Four floor sensors watch for stair edges from under a round deck. Design the piece that holds one of them at its angle.

Measure from the deck's centre and its top face. The rim is at radius 260 mm. At each sensor a notch 26 mm wide runs in from the rim to radius 186 mm. Two M4 threads stand 253 mm out along the notch's centre line, 19 mm either side of it.

The sensor has an M12 x 1 barrel, a collar 17 mm across and a nut 17 mm across flats; together they weigh 26 g. It looks outward, 25 degrees below level. The collar's seat is centred at radius 236.4 mm, 15 mm below the deck's top. One degree of error moves the spot on the floor by about 26 mm.

The next deck is 48.6 mm below the top face. The place is dark and can be seen into, so nothing should shine. Quantity: 600 a year.

The angle is what matters, so one bend sets it and everything else stays flat. I cut the piece from 1.9 mm aluminium sheet, fold it once by 65 degrees and powder coat it black.

The foot is 50 mm wide and bridges the 26 mm notch, with a 4.5 mm hole over each thread. The leg is 22 mm wide, so it goes down through the notch with 2 mm free on each side and still backs the sensor's nut. A 12.3 mm hole takes the barrel and leaves 4.8 mm of metal beside it.

The wide foot stops about 1.7 mm before the bend begins. Only the narrow leg is folded, and the foot's inner corners stay flat on the deck. The sensor is light, so thin sheet is stiff enough. The same piece serves at all four places, because each notch is alike.

CAD program (build123d, mm):

```python
"""Drop holder. Its foot bridges a notch of the top deck, and its leg tips the sensor down.
X runs outward from the deck's centre along the notch; Z = 0 is the floor, and the deck's top face is at Z = 280.35."""

import math
from build123d import *

SIDES = (-1, 1)  # right, left
CLEAR = {3: 3.4, 4: 4.5, 5: 5.5, 6: 6.6}  # clearance holes
LIGHT = 1.9
PLATE = 4.76
DECK = 6.35
SLOT_Z = 227
MID_TOP, DECK_Z, DECK_D = SLOT_Z + PLATE, 274, 520
DECK_TOP = DECK_Z + DECK
DROP_R = 250
DROP_Z = 259
DROP_DIP = 25
DROP_D = 12
DROP_NOSE = 15
DROP_LEG = 22
DROP_FOOT = (13, 50)
DROP_SCREWS = [(253, s * 19) for s in SIDES]


def rounded(line, closed=True):
    """A run of lines with its corners rounded: (x, y, radius) each."""
    spots, path = [Vector(*c[:2]) for c in line], []
    for k, here in enumerate(spots):
        radius = line[k][2]
        if not radius:
            path.append([here])
            continue
        a, b = (spots[k - 1] - here).normalized(), (spots[(k + 1) % len(spots)] - here).normalized()
        half = math.acos(a.dot(b)) / 2
        path.append([here + a * (radius / math.tan(half)), here + (a + b).normalized() * (radius / math.sin(half) - radius), here + b * (radius / math.tan(half))])
    edges = []
    for here, after in zip(path, path[1:] + path[:1] * closed):
        if len(here) == 3:
            edges.append(Edge.make_three_point_arc(*here))
        edges.append(Edge.make_line(here[-1], after[0]))
    return Wire(edges)


def shape(line, grow=0):
    """The flat face inside such a run, grown or shrunk all round."""
    wire = rounded(line)
    face = Face(wire.offset_2d(grow, Kind.INTERSECTION) if grow else wire)
    return face if face.normal_at().Z > 0 else -face


def across(face, y0, y1):
    """A side view (x, z) drawn out from y0 to y1."""
    return Solid.extrude(Plane.XZ.offset(-y0) * face, (0, y1 - y0, 0))


def upright(face, z0, z1):
    return Solid.extrude(Pos(0, 0, z0) * face, (0, 0, z1 - z0))


def ribbon(middle, wide):
    """The flat face of that width along a run of lines and arcs."""
    ends = [[middle @ t + Vector(0, 0, 1).cross(middle % t) * (s * wide / 2) for s in SIDES] for t in (0, 1)]
    sides = []
    for s in SIDES:
        for edge in middle.edges():
            points = [edge @ t + Vector(0, 0, 1).cross(edge % t) * (s * wide / 2) for t in (0, 0.5, 1)]
            sides.append(Edge.make_line(points[0], points[2]) if edge.geom_type == GeomType.LINE else Edge.make_three_point_arc(*points))
    return Face(Wire(sides + [Edge.make_line(*end) for end in ends]))


def folded(line, thickness, radius):
    """The section of bent sheet along a middle line (x, y), with that radius inside its bends."""
    return ribbon(rounded([(*p, (radius + thickness / 2) * (0 < k < len(line) - 1)) for k, p in enumerate(line)], closed=False), thickness)


def bores(d, points, plane=Plane.XY, reach=40):
    """Cutters for through holes at points of a plane."""
    return [plane * Solid.make_cylinder(d / 2, 2 * reach, Plane((*p, -reach))) for p in points]


DROP_SEAT = Plane(Location((DROP_R, 0, DROP_Z), (0, DROP_DIP - 90, 0))).offset(DROP_NOSE)  # behind the collar of a sensor that looks ahead; x points up its holder

level, tip = DECK_TOP + LIGHT / 2, DROP_SEAT.from_local_coords((-DROP_LEG / 2, 0, LIGHT / 2))
knee = tip + DROP_SEAT.x_dir * ((level - tip.Z) / DROP_SEAT.x_dir.Z)
rim, (long, wide) = DECK_D / 2, DROP_FOOT
half = [(rim + 1, wide / 2, 0), (rim - long, wide / 2, 2), (rim - long, DROP_LEG / 2, 0), (tip.X - 5, DROP_LEG / 2, 0)]
with BuildPart() as holder:
    add(across(folded([(rim, level), (knee.X, knee.Z), (tip.X, tip.Z)], LIGHT, LIGHT + 1), -wide, wide))
    add(upright(shape(half + [(x, -y, r) for x, y, r in reversed(half)]), MID_TOP, DECK_TOP + 5), mode=Mode.INTERSECT)
    add(bores(DROP_D + 0.3, [(0, 0)], DROP_SEAT, 4) + bores(CLEAR[4], DROP_SCREWS, Plane.XY.offset(level), 3), mode=Mode.SUBTRACT)

result = holder.part
```
